The dirt cover of a linear motor stage is a steel band 130 mm wide and 0.61 mm thick, hung between clamps 1,054 mm apart, and both of its bare edges need a bead, which makes 800 beads a year. With the beads on, the cover must span the 132 mm opening below it; the carriage's uprights pass 7.5 mm outside each band edge, and its deck passes 15.5 mm below the underside of those edges, of which the band's sag can take 7 mm in the cold. Screws and clippings fall on the cover in indoor air at 0 to 40 °C, and every gram on the band adds to its sag.

A bead with one section over its whole length is extruded and cut, here in PVC, which is light and soft to the hand. The section is about 29 mm², or 40 g/m, against 630 g/m for the band.

A slot 4 mm deep and 0.61 mm high takes the band's edge and gives the bond its area. The bead reaches 1.5 mm beyond that edge, so the cover becomes 133 mm wide and overlaps the opening by 0.5 mm a side. The uprights still pass 6 mm away.

Above the band it stands 2.9 mm high, a kerb that keeps clippings from sliding straight off; its upper corners are rounded to 1.5 mm. Below the band it is 2.5 mm deep, which leaves 6 mm over the deck at the greatest sag. The outer face has a groove 0.5 mm deep. At 1,053 mm the bead ends 0.5 mm short of each clamp.

The model, in CadQuery:

```python
"""Edge trim."""

import cadquery as cq

LENGTH = 1150
CLAMP_Y = 3
CLAMP_L = 45
BAND_W = 130
BAND_T = 0.61
TRIM_X, TRIM_W, TRIM_UP, TRIM_DOWN, TRIM_L = 61, 5.5, 3.5, 2.5, LENGTH - 2 * (CLAMP_Y + CLAMP_L) - 1


def trim_section():
    """A bead that is pushed onto the band's edge."""
    slot = BAND_W / 2 - TRIM_X
    return (
        cq.Sketch()
        .push([(TRIM_W / 2, (TRIM_UP - TRIM_DOWN) / 2)])
        .rect(TRIM_W, TRIM_UP + TRIM_DOWN)
        .reset()
        .vertices(">Y")
        .fillet(1.5)
        .reset()
        .push([(slot / 2, BAND_T / 2)])
        .rect(slot, BAND_T, mode="s")
        .reset()
        .push([(TRIM_W, -0.5)])
        .rect(1, 1.6, mode="s")
        .reset()
    )


trim = cq.Workplane("XZ").placeSketch(trim_section()).extrude(TRIM_L / 2, both=True)

result = trim
```
